- Lines the hollow roll drive of a robot's forearm, so that cables never touch the drive's input, which spins at up to 3,600 rpm.
- Datum: the drive's output face, measured rearward. The sleeve turns with the forearm, ±165°.
- Drive and belt pulley: 55 mm bore throughout.
- Front: the forearm has a recess 61 mm across and 3 mm deep, ahead of the datum face.
- Rear: the belt case ends at 125 mm. Its cover has a 56 mm hole and reaches to 129 mm; a rubber V-ring for shafts of 53 to 58 mm rides on the sleeve and seals against the cover.
- Inside: a 35 mm tube with four 6 mm leads under it, reaching 23.6 mm from the axis. A 49.4 mm plastic nose enters from the rear.
- 400 a year.

Between the leads, at 23.6 mm radius, and the spinning bore, at 27.5, there are 3.9 mm. I take 54 mm outside and 50 inside. That gives a 2 mm wall, 0.5 mm of air to the drive and 1.4 mm to the leads. The outside also suits the V-ring, and the bore takes the plastic nose with 0.3 mm all round.

A lip, 61 mm across and 2.85 mm thick, lies in the forearm's recess. The drive's 55 mm bore can't let it through, so the sleeve is trapped once the forearm is bolted on. Retaining compound in the recess makes it turn with the forearm. If the lip were exactly as thick as the recess is deep, a few hundredths too much, anodising included, would hold the forearm off the drive's face. So it's kept between 2.8 and 2.9 mm, measured after anodising, and bonded hard against the recess's floor, so that the sleeve stands square. That leaves 0.15 mm of air between the lip and the drive's face. The body is 132 mm long and stands out past the case cover.

It is turned from 6061 tube, since it's round throughout and hardly loaded, and anodised against wear. Both mouths of the bore are rounded, 2 mm in front and 1 mm behind, so that leads slide in without being cut.

The part in CadQuery (millimetres):

```python
"""J4 sleeve."""

import cadquery as cq

LEAD_IN = 0.5
FIT = 0.02  # the lip is this much under its H7 recess

J4_FACE = 195
CASE_REAR = 70
J4_SLEEVE_D = 54
CABLE_BORE = 50
SLEEVE_LIP = (61, 3)  # the forearm's recess
LIP_GAP = 0.15  # the lip, 2.85 +-0.05 thick when anodised, ends this far short of the drive's face
MOUTHS = (2, 1)  # radii that flare the lower and the upper end of the bore

inner = cq.selectors.RadiusNthSelector(0)
outer = cq.selectors.RadiusNthSelector(-1)

sleeve = (
    cq.Workplane("XY", origin=(0, 0, -SLEEVE_LIP[1]))
    .circle((SLEEVE_LIP[0] - FIT) / 2)
    .extrude(SLEEVE_LIP[1] - LIP_GAP)
    .faces(">Z")
    .workplane()
    .circle(J4_SLEEVE_D / 2)
    .extrude(J4_FACE - CASE_REAR + 7 + LIP_GAP)
    .faces(">Z")
    .workplane()
    .hole(CABLE_BORE)
)

# every edge that stands out is broken
sleeve = sleeve.edges(outer).chamfer(LEAD_IN)
sleeve = sleeve.faces(">Z").edges(outer).chamfer(LEAD_IN)

sleeve = sleeve.faces("<Z").edges(inner).fillet(MOUTHS[0])
sleeve = sleeve.faces(">Z").edges(inner).fillet(MOUTHS[1])

result = sleeve
```
